Operators set a gripper to the bag's width by turning a threaded spindle, and they need something to hold. The spindle's plain end is 11.96 mm in diameter and passes through a 20 mm thick block, with a collar behind it. About 18 mm sticks out in front. That end has a flat, 5 mm from the axis, running from 4 to 14 mm behind the tip.

A wave washer (DIN 137 for M12, 13 x 24 mm, of 1.2 mm sheet) goes between your part and the block. Your part must keep it lightly pressed, so the spindle doesn't turn by itself when the robot shakes. It also stops the spindle from sliding inward, against about 250 N. The spindle's axis is 27.5 mm from a rail, and gloved fingers need room there. Expect dust and water. 800 a year.

A round knob of 32 mm gives a gloved hand a grip and still leaves 11.5 mm to the line of the rail. Its bore is 12 mm, a sliding fit on the spindle.

The length is 15 mm. With the knob's outer face level with the spindle's tip, that leaves about 3 mm in front of the block. A knob of 17.3 mm would leave only 0.7 mm, which is at least 0.5 mm too little: the wave washer is 1.2 mm thick even when pressed flat. The spindle's flat is long enough to push the knob lightly against the washer before the screw is tightened.

One M6 set screw holds it, 9 mm from the outer face, in the middle of the spindle's flat. The wall is 10 mm thick, so a 10 mm screw sunk by 1 mm just reaches the flat and nothing sticks out to catch a glove. Threadlocker keeps it there. The flat carries the turning. The 250 N along the axis rests on the screw's grip, which I would pull-test on the first ones.

It is turned from 6061 bar, tapped in a jig and anodised black, with 0.6 mm chamfers on its edges.

CAD program (FreeCAD, mm):

```python
"""Width knob."""

import FreeCAD as App
import Part
from FreeCAD import Vector

PX = Vector(1, 0, 0)
LEAD_IN = 0.6  # chamfer of bores, spigots and shaft ends

outer = 32
inner = 12
length = 15

# Ring with a chamfer on each free corner
knob = Part.makeCylinder(outer / 2, length).cut(Part.makeCylinder(inner / 2, length))
rims = [e for e in knob.Edges if isinstance(e.Curve, Part.Circle)]
knob = knob.makeChamfer(LEAD_IN, rims)

# M6 through one wall, from inside the bore to beyond the rim
hole = Part.makeCylinder(6 / 2, 12, Vector(5, 0, 9), PX)  # leaves 3 for the wave washer

result = knob.cut(hole)
Part.show(result)
```
